The eccentric shaft of a press turns in two flanged bronze bushes. A shoulder holds it at the front; at the rear a collar must limit its end float to 0.2 mm.

Along the shaft, 0 is the rear face of the rear bush's flange, and figures run to the rear in mm.

- Bush: bore 90, flange 140 across.
- Shaft thread: M80 x 2 from -2 to 24.
- A self-locking nut, 105 across and 15 wide, must fit behind the collar and lock it.
- The clutch begins at 24. Valves on its front reach forward to 2, but stay outside a radius of 74.
- The lengths of frame and bushes vary, so the float is set at assembly with a feeler.
- Clutch and brake forces close within the clutch: there is no steady end thrust.
- The shaft runs at 160 rpm. Oil leaves the bush here and must not reach the friction linings, which start at 84.
- Yearly: 60.

A threaded collar takes up the frame's length as it turns out, up to 1 mm over the drawn one. Beyond that the nut would meet the clutch, and the collar's rear face must be turned back. On the M80 x 2 thread 0.2 mm is a tenth of a turn, easily set against a feeler, and the nut then locks it. In tightening, the nut pushes the collar forward through the thread's play, up to 0.26 mm at 6H/6g. So the float is measured again with the nut tight, and the collar is set anew until 0.2 mm remain. A fixed spacer would have to be ground for each press.

The room gives the thickness. From the flange to the clutch there are 24 mm. Less 15 mm of nut, 0.2 mm of float and 1 mm of air to the clutch, 7.8 mm remain. That is about four turns of thread, enough where no steady thrust acts.

The outside is 125 mm, so the rim stands 10 mm proud of the nut. Oil from the bush leaves there at 16.8^2 x 0.0625 = 18 m/s2, nearly twice gravity, and 76 mm ahead of the linings. The valves stay 11 mm clear. But they reach forward over the rear 6 mm of the rim and catch part of the oil, which can creep outward over the clutch's front. The first press's linings must be checked for oil after a trial run.

It is turned from C45. Four slots straight across the rim, 10 mm wide and 4 mm deep, take a hook spanner with a square nose. Holes would not do: spanners for 120 to 130 mm have an 8 mm pin, wider than the 7.8 mm rim. The slots' floors still stand 6 mm proud of the nut, so oil is thrown off there too.

CAD program (build123d, mm):

```python
"""Thrust collar. Its front face is z = 0, END_FLOAT behind the bush's flange, and z runs to the rear. Screwed up to a feeler of END_FLOAT and locked by the shaft nut. Its rim throws the bush's oil off, well ahead of the linings."""

from build123d import *

CUT = Mode.SUBTRACT
TUBE_X1 = 515
BUSH_FLANGE = 6
END_FLOAT = 0.2
THRUST_X = TUBE_X1 + BUSH_FLANGE + END_FLOAT
SHAFT_NUT_X = 529
SHAFT_THREADS = (80, 60)


def outline(plane, corners):
    """A sketch through corners (u, v) or (u, v, radius)."""
    with BuildSketch(plane) as sketch:
        Polygon(*[c[:2] for c in corners], align=None)
        for u, v, r in (c for c in corners if len(c) > 2 and c[2]):
            fillet(sketch.vertices().sort_by_distance((u, v, 0))[0], r)
    return sketch.sketch


def lathe(corners, mode=Mode.ADD):
    """Revolves corners (r, z) about Z."""
    revolve(outline(Plane.XZ, corners), Axis.Z, mode=mode)


def turned(*corners):
    with BuildPart() as piece:
        lathe(corners)
    return piece.part


def ring(bore, d, h):
    return turned((bore / 2, 0), (d / 2, 0), (d / 2, h), (bore / 2, h))


THRUST_D, THRUST_SLOTS = 125, (4, 10, 4)  # for a hook spanner with a square nose; a pin would be wider than the rim: number, wide, deep

count, wide, deep = THRUST_SLOTS
with BuildPart() as collar:
    add(ring(SHAFT_THREADS[0], THRUST_D, SHAFT_NUT_X - THRUST_X))
    with PolarLocations(THRUST_D / 2, count):
        Box(2 * deep, wide, THRUST_D, mode=CUT)  # straight across the rim

result = collar.part
```
